The ankle of an exoskeleton hinges on a 10 mm pin in a fork, and we need the piece that joins this hinge to the sandal, for either foot. Take the pin's axis and the fork's mid-plane as datums. The fork's slot is 24.2 mm wide and takes two bushes, 12 mm outside, with 1 mm flanges. Its roof is 9.4 mm above the axis, dropping to 6.0 from 13 mm ahead of the pin; it must stop the foot at 20 degrees toe up and 30 down. Two 8.5 mm springs press 13.5 mm behind the pin, 5.5 mm either side of mid-plane. The sandal's plate lies 84 mm down, with M5 screws 15 mm fore and aft, 10 and 22 mm inboard; its rubber leaves 49 mm of length. Each step brings up to 62 N m sideways. Output is 200 a year.

The hinge is wide and the sandal's plate lies inboard, so the bracket is a 22 mm tongue on an 8 mm web with a foot turned inwards. It is milled from 7075 bar, tumbled and anodised.

The tongue and two bush flanges fill the slot but for 0.2 mm. Its top is rounded to 9 mm about the pin, which clears the roof by 0.4 and leaves 3 mm round the bushes. Bevelled shoulders 17.5 to 21 mm from the pin meet the roof: the front one lands flat at 20 degrees, the rear one on its edge at 30.

The web is 42 mm wide at its narrowest. Sideways it sees 62,000 / (42 × 8² / 6) = 138 MPa, well under the yield of 7075, with 3 mm coves at its ends. But this comes at every step, so fatigue decides: 69 MPa either side of a mean of 69, and at the coves a swing some 1.3 times as large, 90. That equals 90 / (1 − 69 / 570) = 102 MPa fully reversed, against about 160 for bare 7075-T6. A heavy anodised coat can take a third of this, down to 107, which leaves next to nothing: the coat must stay thin, 10 µm at most.

Spring pockets, 2.5 mm deep, are cut both before and behind the pin, so one piece fits either foot. The foot is 48 mm long and 8 thick, with four M5 threads. Here it is too weak. The 62 N m come from 850 N on the sandal's centre line, 72.5 mm inboard of the mid-plane. At the outer pair of screws 62.5 mm of this arm are left, or 53.1 N m, and the holes leave 38 mm of width: 53,100 / (38 × 8² / 6) = 131 MPa, or 66 either side of a mean of 66. The holes' edges about double the swing, to 131, which equals 131 / (1 − 66 / 570) = 148 MPa fully reversed. Against 160 for bare metal that leaves nothing for the threads and the coat. The foot must become 10 mm thick (HEEL_FOOT_T), which brings the 148 down to about 90.

The model, in CadQuery:

```python
"""Heel bracket. Origin on the pin's axis, X along the foot, Y up, Z outward; the fork's mid-plane lies at Z = 32.5 (TUBE_Z)."""

from math import radians, tan
import cadquery as cq

ANKLE_RANGE = (-30, 20)
TUBE_Z = 32.5
FORK_TOP = 54
FORK_END = 22
FORK_HALF = 21
FORK_T, TONGUE_T, TONGUE_LOW, TONGUE_LAND = 36, 22, -14, 17.5
TONGUE_R = 9
ANKLE_BUSH_D = 12
ANKLE_SPRING_X = 13.5
ANKLE_SPRING_Z = (TUBE_Z - 5.5, TUBE_Z + 5.5)
ANKLE_SPRING_D = 8.5
ANKLE_SPRING_POCKET = 2.5
HEEL_HALF = 24
HEEL_T = 8
HEEL_FOOT_Z = 6
HEEL_FOOT_T = 8
HEEL_COVE = 3
HEEL_SCREWS = [(x, z) for x in (-15, 15) for z in (10.5, 22.5)]
SOLE_PLATE_Z = -90
SOLE_PLATE_T = 6

LAND_DROP = (FORK_HALF - TONGUE_LAND) * tan(radians(ANKLE_RANGE[1]))  # the tongue's bevel lands flat on the front stop
HEEL_LOW, HEEL_FACE, TONGUE_FACE = SOLE_PLATE_Z + SOLE_PLATE_T, TUBE_Z + HEEL_T / 2, TUBE_Z + TONGUE_T / 2

instep, inner = HEEL_LOW + HEEL_FOOT_T, HEEL_FACE - HEEL_T
half = [(HEEL_HALF, HEEL_LOW), (HEEL_HALF, instep), (FORK_HALF, -FORK_END), (FORK_HALF, -LAND_DROP), (TONGUE_LAND, 0)]

body = (
    cq.Workplane("XY", origin=(0, 0, HEEL_FOOT_Z))
    .polyline(half)
    .lineTo(TONGUE_R, 0)
    .threePointArc((0, TONGUE_R), (-TONGUE_R, 0))
    .polyline([(-x, y) for x, y in half[::-1]], includeCurrent=True)
    .close()
    .extrude(TONGUE_FACE - HEEL_FOOT_Z)
    .edges("|Z")
    .edges(cq.selectors.BoxSelector((-TONGUE_R - 1, -1, 0), (TONGUE_R + 1, 1, TONGUE_FACE)))
    .fillet(8.5)
)

for y0, y1, z0, z1 in ((instep, TONGUE_LOW, -FORK_T, inner), (2 * HEEL_LOW, TONGUE_LOW, HEEL_FACE, 2 * FORK_T)):
    pocket = (
        cq.Workplane("XY")
        .box(2 * HEEL_HALF, y1 - y0, z1 - z0)
        .edges("|X")
        .fillet(HEEL_COVE)
        .translate((0, (y0 + y1) / 2, (z0 + z1) / 2))
    )
    body = body.cut(pocket)

body = body.cut(
    cq.Workplane("XY")
    .box(2 * HEEL_HALF, FORK_TOP - TONGUE_LOW, TONGUE_FACE - TONGUE_T, centered=False)
    .translate((-HEEL_HALF, TONGUE_LOW, 0))
)

bush = cq.Workplane("XY", origin=(0, 0, TONGUE_FACE - TONGUE_T)).circle(ANKLE_BUSH_D / 2).extrude(TONGUE_T)
springs = (
    cq.Workplane("XZ", origin=(0, 4, 0))
    .pushPoints([(sx * ANKLE_SPRING_X, z) for sx in (1, -1) for z in ANKLE_SPRING_Z])
    .circle((ANKLE_SPRING_D + 0.5) / 2)
    .extrude(4 + ANKLE_SPRING_POCKET)
)
screws = (
    cq.Workplane("XZ", origin=(0, HEEL_LOW, 0))
    .pushPoints(HEEL_SCREWS)
    .circle(5 / 2)
    .extrude(-HEEL_FOOT_T)
)

result = body.cut(bush).cut(springs).cut(screws)
```
